Every machine needs a permanent label blank for its type, serial number and electrical ratings, readable from behind the cabinet. It goes on the flat outside of an aluminium rear panel, just under the bend at the panel's top. A screw head of 7.6 mm diameter sits 35 mm below that bend, under the label's middle, so 31 mm of flat height is free; sideways there is at least 80 mm to either side of the screw. The place is indoors and stays near room temperature. We order 40 a year.

The label carries no load, so the room and the text decide its size. I take 92 × 30 mm: the height fits into the 31 mm above the screw head, and the width gives room for several lines of ratings.

Sheet aluminium of 0.5 mm outlasts a printed film and lies flat on the panel. It is laser-cut, and its corners are rounded to 2 mm so that they neither catch a sleeve nor start to lift. Black paint gives the text a dark ground.

There are no holes. The plate is glued on, which spares the panel four more holes and keeps screw heads out of the text. This piece is the blank only; the wording is added for each machine.

The model, in OpenSCAD:

```openscad
// Rating plate.

$fn = 96;

RATING_T = 0.5;

module rating_plate() {
    linear_extrude(RATING_T)
        offset(r = 2)
            square([92 - 2 * 2, 30 - 2 * 2], center = true);
}

rating_plate();
```
